This pin joins a rocking arm to a robot's frame, and 800 are needed a year. Measure from the middle between its two supports.

The supports are forks at ±56 mm, each 16 mm wide along the pin. They open downward and are 20.04 wide and 12 deep. The roof of each lies 7 mm above the pin's axis and has an M8 thread in its middle. The frame's weight must rest on the roofs, and the screws should carry none of it.

The arm's middle is at +20. It turns on two lined bushes with a 20 mm bore. Arm, bush flanges and loose washers stack to 47 mm and need 0.2 mm of play between retainers. The load is 4 kN, upward from the arm, with slow rocking of a few degrees. Pin and arm go in together from below. Dusty floor.

Lined bushes want a hard, smooth surface, so I start from 20 mm hardened and ground shafting and machine only what the neighbours need.

Taken as a point load, 4 kN at +20 puts 1.29 kN on the far fork, 76 mm away. That is 98 N m, or about 125 MPa in the full 20 mm.

Each end has two flats, 14 apart. The upper one bears on the fork's roof and carries the weight, while the round sides, still 20 wide, locate the pin in the fork. An 8.4 mm hole through each end takes the M8 screw from below, which only holds the pin up.

Two circlip grooves, 19 in diameter and 1.3 wide, keep the arm in place. They sit 20 mm off centre with the arm, and the outer one ends 2.2 mm before the flat begins. The pin is 130 long, so it just covers both forks.

The model, in build123d:

```python
"""Rocker pin."""

import math
from functools import cache
from build123d import *

CASTOR_Y = 233
BRACKET_AT = 233
BRACKET_T = 40
ROCKER_Y = BRACKET_AT + BRACKET_T / 2
PIVOT_D = 20
PIVOT_L = 130
PIVOT_FLATS = 14
PIVOT_SCREWS = 112
PIVOT_PLAY = 0.1
PIVOT_BORE = 23
PIVOT_WASHER = (20, 28, 2)
PIVOT_LUG = (60, 16)
CLOSE_M8 = 8.4
SIDES, CORNERS = (1, -1), ((1, 1), (-1, 1), (-1, -1), (1, -1))


def block(x0, x1, y0, y1, z0, z1, mode=Mode.ADD):
    """A box given by its faces."""
    with Locations(((x0 + x1) / 2, (y0 + y1) / 2, (z0 + z1) / 2)):
        Box(abs(x1 - x0), abs(y1 - y0), abs(z1 - z0), mode=mode)


def half_section(outside, bore=(), start=0, edge=0.5):
    """Section of a turned piece: (diameter, up to z) for each step outside and inside, with a lead-in chamfer on every convex corner."""
    def chain(steps):
        return [(d / 2, z) for (d, top), low in zip(steps, [start, *(z for _, z in steps)]) for z in (low, top)]

    corners = chain(outside) + chain(bore or [(0, outside[-1][1])])[::-1]
    points = []
    for a, b, c in zip(corners[-1:] + corners, corners, corners[1:] + corners[:1]):
        come, go = Vector(b) - Vector(a), Vector(c) - Vector(b)
        size = min(edge, 0.4 * come.length, 0.4 * go.length)
        broken = edge and b[0] > 0 and come.cross(go).Z > 0
        points += [Vector(b) - come.normalized() * size, Vector(b) + go.normalized() * size] if broken else [Vector(b)]
    return Face(Wire.make_polygon([(p.X, 0, p.Y) for p in points]))


def sleeve(inner, outer, length, start=0, edge=0):
    return half_section([(outer, start + length)], [(inner, start + length)], start, edge)


def cut_holes(places, steps, point=True):
    """Stepped holes that go down -z of each place: (diameter, depth) for each step, ending in the drill's point."""
    outline = [(0, 0)] + [(d / 2, -z) for (d, low), top in zip(steps, [0, *(z for _, z in steps)]) for z in (top, low)]
    outline.append((0, -steps[-1][1] - point * steps[-1][0] / 2 / math.tan(math.radians(59))))
    with Locations(*places):
        add(Solid.revolve(Face(Wire.make_polygon([(r, 0, z) for r, z in outline])), 360, Axis.Z), mode=Mode.SUBTRACT)


def through(places, d, thickness):
    cut_holes(places, [(d, thickness)], point=False)


def facing(point, way, x_dir=None):
    """A place whose z points the given way."""
    return Plane(point, x_dir or ((1, 0, 0) if abs(way[0]) < 0.5 else (0, way[0], 0)), way).location


PIVOT_WALL = (PIVOT_BORE - PIVOT_D) / 2
CLIP_T, CLIP_GROOVE, CLIP_GROOVE_W = 1.2, 19, 1.3  # DIN 471
CLIP_AT = BRACKET_T / 2 + PIVOT_WALL + PIVOT_WASHER[2] + PIVOT_PLAY  # from the arm's middle
PIVOT_FLAT_AT = (PIVOT_SCREWS - PIVOT_LUG[1]) / 2 - 1


@cache
def make_rocker_pin():
    """Its flat ends lie in the forks and are screwed up into them from below; x points up, and z along the pin toward the arm's side."""
    arm = ROCKER_Y - CASTOR_Y
    with BuildPart() as pin:
        revolve(half_section([(PIVOT_D, PIVOT_L / 2)], start=-PIVOT_L / 2, edge=1), Axis.Z)
        for z in (CLIP_AT + CLIP_T - CLIP_GROOVE_W, -CLIP_AT - CLIP_T):
            revolve(sleeve(CLIP_GROOVE, PIVOT_D + 2, CLIP_GROOVE_W, arm + z), Axis.Z, mode=Mode.SUBTRACT)
        for a, b in CORNERS:
            block(a * PIVOT_FLATS / 2, a * PIVOT_D, -PIVOT_D, PIVOT_D, b * PIVOT_FLAT_AT, b * PIVOT_L, Mode.SUBTRACT)
        through([facing((PIVOT_FLATS / 2, 0, s * PIVOT_SCREWS / 2), (1, 0, 0)) for s in SIDES], CLOSE_M8, PIVOT_FLATS)
    return pin.part


result = make_rocker_pin()
```
